- Job: fixed housing of a belt tensioner. It holds a torsion spring, stops a swinging arm and serves as its brake drum. 30,000 a year.
- Datum: bracket face and pivot axis; angles anticlockwise seen from the engine.
- Bracket: flat; hole for a 7 mm pin, 6 mm deep, chamfered 1 mm, at radius 29, -30°.
- Pivot tube: 17.6 mm knurled end; its 30 mm collar presses at height 12 with 30 kN.
- Spring: 6.35 mm wire, 52 mm mean diameter. Its end pushes at 90° (28.4 N m), wire centre at height 7.2; the coil rises 7 mm a turn toward larger angles and pushes outward at 180° with 1,090 N.
- Arm lugs, slack: 240-268°, 314-342° (tops at height 43.5) and 28-56° (38.5), radius 30.6-34. They swing 35° clockwise, and at full swing a wrench can still turn the arm against its stops with 120 N m.
- Brake pad: radius 34.6, heights 37.5-47.5, thrust toward 137° when slack, turning with the arm to 102° at full swing, up to 1,800 N at engine strokes and 2,100 N at full swing.
- Seal lip wipes at height 47.5, radius 37.5.
- Dust, spray, 100 °C.

The cup needs many internal features in one light piece, so I die-cast it in aluminium A380 with up to 2° of draft and machine only the rim, bore and boss face. The wall is 3.6 mm and the floor 3.5 mm.

A 30 mm boss carries the collar's clamp straight to the bracket. The spring's end meets an abutment, three seats follow the coil's climb, and a rest at 180° takes its outward push. The pad's thrust bends the floor at each stroke, so wall, boss and rest run into it with 2.5 mm radii.

Between the lugs there are two gaps of 46°. Less 35° of swing, that leaves 11° for each stop shoulder. The shoulders reach in to radius 31.3 and run down to the rim, so they meet the low lugs too. The locating pin is cast on, 7 mm across and 5 mm high, with a small root radius that the hole's chamfer clears.

CAD program (FreeCAD, mm):

```python
"""Cup. With stock it is the raw casting.

z points toward the engine and the bracket face is z = 50, so the brief's height h is z = 50 - h.
"""

from math import asin, cos, degrees, radians, sin, tan
import FreeCAD as App
import Part
from FreeCAD import Vector

TRAVEL = 35  # degrees between the stops
DRAFT, ROOT = 2, 0.6  # degrees, and the radius at the root of a cast rib
SLOPE = tan(radians(DRAFT))
CUP_R, CUP_EDGE, RIM, FACE, MOUTH = 38.2, 4, 2.5, 50, 1.3
PIN_D, PIN_H, PIN_AT, PIN_ANGLE = 7, 5, 29, -30
TRACK_R, FLOOR = 34.6, FACE - 3.5
BOSS_R, BOSS_END, BOSS_CHAMFER = 15, FACE - 12, 0.5
FLOOR_ROOT, REST_CORNER = 2.5, 1.5  # the pad's thrust bends the floor at every stroke, so wall, boss and rest blend into it
DECK = 1.5
STOP_R, STOP_WIDTH, STOP_DRAFT, FIRST_STOP = 31.3, 11, 1.3, 268  # radius, then degrees
LUG_WIDTH = 28
LUG_ENDS = [FIRST_STOP + k * (STOP_WIDTH + TRAVEL + LUG_WIDTH) for k in range(3)]
SEAT_D = 17.5
WIRE = 6.35
COIL_R = 26
COILS = 5.25
SHOE_FLOOR = 1.5
TIP = 180
SEAT_H = 0.5  # the wire's least height over the cup's floor
COIL_START, COIL_END = DECK + SHOE_FLOOR + WIRE / 2, FLOOR - SEAT_H - WIRE / 2
PITCH, ANCHOR = (COIL_END - COIL_START) / COILS, (TIP - 360 * COILS) % 360


def polar(r, angle, z=0.0):
    return Vector(r * cos(radians(angle)), r * sin(radians(angle)), z)


def turned(*corners):
    """Half a section revolved about z, from corners (r, z) or (r, z, radius)."""
    half = Part.Face(Part.makePolygon([Vector(c[0], 0, c[1]) for c in corners + corners[:1]]))
    body = half.revolve(Vector(0, 0, 0), Vector(0, 0, 1), 360)
    for r, z, radius in (c for c in corners if len(c) == 3):
        corner = Vector(r, 0, z)
        body = body.makeFillet(radius, [e for e in body.Edges
                                        if e.isClosed() and e.Vertexes[0].Point.isEqual(corner, 1e-5)])
    return body


def rib(r0, r1, a0, a1, height, draft=DRAFT, grow=0.0):
    """A piece of a ring between two radii and two angles, grown all round, that narrows downward from the floor."""
    middle, half = (a0 + a1) / 2, radians((a1 - a0) / 2)
    shrink = height * tan(radians(draft))
    low = Vector(0, 0, FLOOR - height)
    ring = Part.makeCone(r1 + grow - shrink, r1 + grow, height, low)
    ring = ring.cut(Part.makeCone(r0 - grow + shrink, r0 - grow, height, low))
    apex = polar(-grow / sin(half), middle, FLOOR)
    wedge = Part.Face(Part.makePolygon([apex, apex + polar(2 * r1, a0), apex + polar(2 * r1, a1), apex]))
    return ring.common(wedge.extrude(polar(shrink / sin(half), middle, -height)))


def rounded_rib(r0, r1, a0, a1, height, corner):
    """A rib with rounded corners."""
    r0, r1, middle = r0 + corner, r1 - corner, (a0 + a1) / 2
    in0, in1 = degrees(asin(corner / r0)), degrees(asin(corner / r1))
    a, b = polar(r0, a0 + in0, FLOOR), polar(r0, a1 - in0, FLOOR)
    c, d = polar(r1, a1 - in1, FLOOR), polar(r1, a0 + in1, FLOOR)
    # The centres of the corners lie on this outline
    core = Part.Wire([
        Part.Arc(a, polar(r0, middle, FLOOR), b).toShape(),
        Part.LineSegment(b, c).toShape(),
        Part.Arc(c, polar(r1, middle, FLOOR), d).toShape(),
        Part.LineSegment(d, a).toShape(),
    ])
    foot = core.makeOffset2D(corner).Wires[0]
    end = core.makeOffset2D(corner - height * SLOPE).Wires[0]
    return Part.makeLoft([foot, end.translated(Vector(0, 0, -height))], True, True)


def roots(body):
    """The sharp inside corners of a casting or moulding."""

    def is_root(edge):
        faces = body.ancestorsOfType(edge, Part.Face)
        if len(faces) != 2:
            return False
        middle = edge.discretize(3)[1]
        normals = [face.normalAt(*face.Surface.parameter(middle)) for face in faces]
        return (normals[0].dot(normals[1]) < 0.9
                and body.isInside(middle + (normals[0] - normals[1]) * 0.05, 1e-6, True))

    return [edge for edge in body.Edges if is_root(edge)]


stock = 0.0

rim, bore, boss_end = RIM - stock, SEAT_D / 2, BOSS_END - stock
depth = FLOOR - rim
cup = turned((0, FACE), (CUP_R - (FACE - RIM) * SLOPE, FACE, CUP_EDGE), (CUP_R + stock * SLOPE, rim), (TRACK_R + stock * SLOPE, rim),
             (TRACK_R - (FLOOR - RIM) * SLOPE, FLOOR), (BOSS_R + (FLOOR - BOSS_END) * SLOPE, FLOOR), (BOSS_R, boss_end), (0, boss_end))
cup = cup.rotated(Vector(0, 0, 0), Vector(0, 0, 1), 45)

# A rest that holds the spring's last coil in
rest = rounded_rib(COIL_R + WIRE / 2 - 0.2, TRACK_R + 1, ANCHOR + 84, ANCHOR + 96, WIRE + 2.5, REST_CORNER)
cup = cup.fuse(rest).removeSplitter()
cup = cup.makeFillet(FLOOR_ROOT, roots(cup))

# Shoulders that stop the arm's lugs
for start in LUG_ENDS[:2]:
    cup = cup.fuse(rib(STOP_R, TRACK_R + 0.5, start, start + STOP_WIDTH, depth, STOP_DRAFT,
                       grow=(FLOOR - DECK) * tan(radians(STOP_DRAFT))))

# The spring's abutment and three seats
cup = cup.fuse(rib(BOSS_R - 1, TRACK_R, ANCHOR - 13, ANCHOR, SEAT_H + WIRE - 0.5))
for angle in (30, 150, 280):
    cup = cup.fuse(rib(BOSS_R - 1, TRACK_R, ANCHOR + angle, ANCHOR + angle + 16, SEAT_H + PITCH * angle / 360))
cup = cup.removeSplitter()
cup = cup.makeFillet(ROOT, roots(cup))

# Locating pin
r = PIN_D / 2
pin = turned((0, -2), (r + 0.7, -2), (r + 0.7, -0.1), (r, 0.3, 0.6), (r - PIN_H * SLOPE, PIN_H, 0.8), (0, PIN_H))
cup = cup.fuse(pin.translated(polar(PIN_AT, PIN_ANGLE, FACE)))

# Seat of the pivot tube
cored = [(bore - stock, FACE - MOUTH - stock), (bore - 2.2 * stock, boss_end)]
reamed = [(bore, FACE - MOUTH), (bore, BOSS_END + BOSS_CHAMFER), (bore + BOSS_CHAMFER, BOSS_END)]
cup = cup.cut(turned((0, FACE), (bore + MOUTH, FACE), *(cored if stock else reamed), (0, boss_end)))

result = cup.removeSplitter()
Part.show(result)
```
